Body of a C/Y-to-M lens adapter; 1,500 a year, outdoors, −10 to 50 °C. Millimetres; z = 0 at the camera seat, positive toward the lens; angles anticlockwise from there.

- Camera: throat 43.9; seat 52 across; latch at 5.5°. Four lugs, 43.5 across, z −3.7 to −5.3, centred at 50, 140, 230, 322.5°; 31° wide, the last 36°. Camera springs ride over them.
- Lens flange: 59.4 × 2.1, back at z 15.555 ± 0.012 finished; three M1.6 × 4 screws, radius 27.7, from 6.5°.
- Spring ring under it: 52.4 × 0.4, with a 4.4 ear round the latch arm's pin, out to radius 29.5.
- Latch arm: z 10.85–14.85, radius 24.8–27.9 (29.4 at the pin), 262–354°, tooth inward. Pin 2.5 × 10 at radius 27.3, 298.5°, 0.9 above the flange's back. Arm stops outward at radius 29.7. Its spring, 2.6 across, bears outward at the same radius, at 285.5°, z 12.85.
- Button: shank 2.95 at 352°, z 13; collar 3.8, stopping at radius 28.6.

Loads: 135 N on the pin; 0.5 kg lens, 50 ahead. Light path 35 minimum; 60 g maximum.

Two seats must stay parallel and the registers coaxial, so I turn both ends from 6061-T6 tube in one chucking. Aluminium keeps it near 49 g; brass would triple that. Matte black anodising damps reflections and adds 0.01 between the seats, so the bed is cut at z 15.545.

- The bore is 39.5, which leaves a 1 mm neck wall between the seat and the lugs. A cone bevels each lug's leading end to lift the camera's springs.
- The flange drops into a 59.5 recess. The spring ring gets a 52.7 ledge 0.45 below the bed, so it cannot lift the flange.
- The arm runs in a 6 wide milled slot whose outer wall, at 29.7, is its stop and its spring's seat. The spring ring's ear lies in the mouth of this slot. A well with a flat wall at 28.6 lets the button in from inside and stops its collar.
- The pin hole is 2.48 for a press fit, sunk 4.4.
- Screw holes are tapped 3.9 deep and drilled to 5.
- Thirty-six flutes, 0.5 deep, give grip on the 64 band.

The part in FreeCAD (millimetres):

```python
"""Barrel."""

import FreeCAD as App
import Part
from FreeCAD import Vector
from math import cos, radians, sin

CHROME, ANODISE = 0.01, 0.01  # half of the anodising grows outward
FIT_BAND = 0.04  # IT8; a fit's coat brings it to the middle of this band
CY_REGISTER = 45.5
RUN_OUT_R = 2
M_REGISTER, M_SEAT_D, M_SEAT_H = 27.8, 52, 2.5
M_THROAT, M_SPIGOT_H, M_NECK_D = 43.9, 1.2, 41.5
M_SPIGOT_D = M_THROAT - FIT_BAND / 2 - ANODISE  # h8 once anodised
M_LUG_D, M_LUG_T, M_GAP_D, M_LENGTH = 43.5, 1.6, 41.6, 5.3
M_GAPS = [(-15, 30), (70, 120), (160, 210), (250, 300)]  # the wider lug selects the finder frame
M_LEAD_R, M_LEAD_D, M_LEAD_TURN = 23.9, 5.8, 2  # a cone bevels the leading end of each lug
NOTCH_AT, NOTCH_R, NOTCH_W, NOTCH_DEPTH = 5.5, 24, 2.2, 1  # for the camera's latch
EDGE = 0.3
THROAT_EDGE = 0.4
FLANGE_T = 2.1
SCREWS = 3
SCREW_AT = 6.5
SCREW_R = 27.7
SCREW_D = 1.6
SCREW_PITCH = 0.35
TAP_DEPTH = 3.9
CORE_DEPTH = 5
RING_D = 52.4
RING_T = 0.4
FOCUS_ROOM = 0.025  # the longest adapter of a lot still lets the lens reach infinity
LENS_SEAT = CY_REGISTER - M_REGISTER - FOCUS_ROOM - 2 * CHROME - ANODISE
BED = LENS_SEAT - FLANGE_T
LEDGE_D, LEDGE = RING_D + 0.3, BED - RING_T - 0.05  # the spring ring lies below the bed, so it has no part in the focus
RIM_D, RECESS_D, BAND_D, BORE_D = 62, 59.5, 64, 39.5
FLUTES, FLUTE_AT, FLUTE_STEP = 36, -44.5, 8
FLUTE_D, FLUTE_R = 3, 33
RELIEF_SPAN = (131.5, 219.5)
RIM_TOP, RELIEF_DEPTH = LENS_SEAT - 0.3, 1
BAND_FRONT, BAND_REAR = 12.5, 5
CHAMBER_D, CHAMBER_FLOOR = 50, 4.5  # clears the lens's aperture levers
BUTTON_AT = 352
GUIDE_D = 3
BUTTON_Z = 13
WELL_WALL, WELL_W, WELL_CORNER = 28.6, 9, 2.3
TOOTH_AT = 265.5
ARM_T = 4
ARM_OUT = 27.9
POCKET_SPAN, POCKET_WALL, POCKET_W = (262, 341), 29.7, 6  # the back of the tooth stops on the wall
POCKET_R, POCKET_FLOOR = POCKET_WALL - POCKET_W / 2, BED - RING_T - ARM_T - 0.3
PIVOT_AT, PIVOT_R = TOOTH_AT + 33, 27.3  # outside the tangent at the tooth's tip, so a twist on the lens draws the tooth in
PIN_HOLE_D = 2.48
PIN_HOLE_DEPTH = 5.2


def polar(r, angle, z=0):
    return Vector(r * cos(radians(angle)), r * sin(radians(angle)), z)


def arc(start, middle, end):
    return Part.Arc(start, middle, end).toShape()


def prism(edges, height):
    return Part.Face(Part.Wire(edges)).extrude(Vector(0, 0, height))


def sector(z, inner, outer, start, end, height):
    middle = (start + end) / 2
    return prism([
        Part.makeLine(polar(inner, start, z), polar(outer, start, z)),
        arc(polar(outer, start, z), polar(outer, middle, z), polar(outer, end, z)),
        Part.makeLine(polar(outer, end, z), polar(inner, end, z)),
        arc(polar(inner, end, z), polar(inner, middle, z), polar(inner, start, z)),
    ], height)


def arc_slot(z, r, width, start, end, height):
    """A slot with round ends, whose centre line is an arc about the optical axis."""
    inner, outer, middle = r - width / 2, r + width / 2, (start + end) / 2

    def tip(angle, side):
        return polar(r, angle, z) + polar(width / 2, angle + side)

    return prism([
        arc(polar(inner, start, z), polar(inner, middle, z), polar(inner, end, z)),
        arc(polar(inner, end, z), tip(end, 90), polar(outer, end, z)),
        arc(polar(outer, end, z), polar(outer, middle, z), polar(outer, start, z)),
        arc(polar(outer, start, z), tip(start, -90), polar(inner, start, z)),
    ], height)


def barrel_section():
    """The turned outline, as radius and z."""
    lug_face = M_LUG_T - M_LENGTH
    return [
        (BORE_D / 2, -M_LENGTH),
        (M_LUG_D / 2 - EDGE, -M_LENGTH), (M_LUG_D / 2, EDGE - M_LENGTH),
        (M_LUG_D / 2, lug_face), (M_NECK_D / 2, lug_face),
        (M_NECK_D / 2, -M_SPIGOT_H),
        (M_SPIGOT_D / 2 - EDGE, -M_SPIGOT_H), (M_SPIGOT_D / 2, EDGE - M_SPIGOT_H),
        (M_SPIGOT_D / 2, 0),
        (M_SEAT_D / 2 - EDGE, 0), (M_SEAT_D / 2, EDGE),
        (M_SEAT_D / 2, M_SEAT_H), (BAND_D / 2, BAND_REAR), (BAND_D / 2, BAND_FRONT),
        (RIM_D / 2, BAND_FRONT + (BAND_D - RIM_D) / 2),
        (RIM_D / 2, RIM_TOP - EDGE), (RIM_D / 2 - EDGE, RIM_TOP),
        (RECESS_D / 2 + EDGE, RIM_TOP), (RECESS_D / 2, RIM_TOP - EDGE),
        (RECESS_D / 2, BED), (LEDGE_D / 2, BED), (LEDGE_D / 2, LEDGE), (CHAMBER_D / 2, LEDGE),
        (CHAMBER_D / 2, CHAMBER_FLOOR),
        (BORE_D / 2 + THROAT_EDGE, CHAMBER_FLOOR), (BORE_D / 2, CHAMBER_FLOOR - THROAT_EDGE),
    ]


points = [Vector(r, 0, z) for r, z in barrel_section()]
section = Part.Face(Part.makePolygon(points + points[:1]))
barrel = section.revolve(Vector(0, 0, 0), Vector(0, 0, 1), 360)

# grip flutes
flutes = [
    Part.makeCylinder(FLUTE_D / 2, BED, polar(FLUTE_R, FLUTE_AT + i * FLUTE_STEP))
    for i in range(FLUTES)
]
barrel = barrel.cut(flutes)

# lowered stretch of the rim
barrel = barrel.cut(sector(RIM_TOP, CHAMBER_D / 2, BAND_D / 2, *RELIEF_SPAN, -RELIEF_DEPTH))

# gaps between the M lugs
for gap in M_GAPS:
    barrel = barrel.cut(arc_slot(-M_LENGTH, M_GAP_D / 2 + RUN_OUT_R, 2 * RUN_OUT_R, *gap, M_LUG_T))

# lead-ins for the camera's springs
for _, end in M_GAPS:
    tip = polar(M_LEAD_R, end + M_LEAD_TURN, M_LUG_T - M_LENGTH - M_LEAD_D / 2)
    barrel = barrel.cut(Part.makeCone(0, M_LEAD_D / 2, M_LEAD_D / 2, tip))

# notch in the camera seat
notch_out = M_SEAT_D - NOTCH_R
notch_sides = Part.makePolygon([
    Vector(NOTCH_R, NOTCH_W / 2, 0),
    Vector(notch_out, NOTCH_W / 2, 0),
    Vector(notch_out, -NOTCH_W / 2, 0),
    Vector(NOTCH_R, -NOTCH_W / 2, 0),
])
notch_end = arc(
    Vector(NOTCH_R, -NOTCH_W / 2, 0),
    Vector(NOTCH_R - NOTCH_W / 2, 0, 0),
    Vector(NOTCH_R, NOTCH_W / 2, 0),
)
notch = prism(notch_sides.Edges + [notch_end], NOTCH_DEPTH)
barrel = barrel.cut(notch.rotated(Vector(0, 0, 0), Vector(0, 0, 1), NOTCH_AT))

# pocket of the latch arm, and well for the button's collar
pocket = arc_slot(BED, POCKET_R, POCKET_W, *POCKET_SPAN, POCKET_FLOOR - BED)
well = Part.makeBox(
    WELL_W, WELL_W, BED - POCKET_FLOOR,
    Vector(WELL_WALL - WELL_W, -WELL_W / 2, POCKET_FLOOR),
)
uprights = [e for e in well.Edges if abs(e.Vertexes[0].Z - e.Vertexes[1].Z) > 1e-6]
well = well.makeFillet(WELL_CORNER, uprights)
well = well.rotated(Vector(0, 0, 0), Vector(0, 0, 1), BUTTON_AT)
barrel = barrel.cut(pocket).cut(well)

# guide of the button
guide = Part.makeCylinder(
    GUIDE_D / 2,
    BAND_D / 2 - ARM_OUT + 1,  # runs out past the band
    polar(ARM_OUT, BUTTON_AT, BUTTON_Z),
    polar(1, BUTTON_AT),
)
barrel = barrel.cut(guide)

# seat of the pivot pin
pin_hole = Part.makeCylinder(
    PIN_HOLE_D / 2, PIN_HOLE_DEPTH, polar(PIVOT_R, PIVOT_AT, POCKET_FLOOR - PIN_HOLE_DEPTH)
)
barrel = barrel.cut(pin_hole)

# tapped holes
for diameter, depth in ((SCREW_D, TAP_DEPTH), (SCREW_D - SCREW_PITCH, CORE_DEPTH)):
    holes = [
        Part.makeCylinder(diameter / 2, depth, polar(SCREW_R, SCREW_AT + i * 360 / SCREWS, BED - depth))
        for i in range(SCREWS)
    ]
    barrel = barrel.cut(holes)

result = barrel.removeSplitter()
Part.show(result)
```
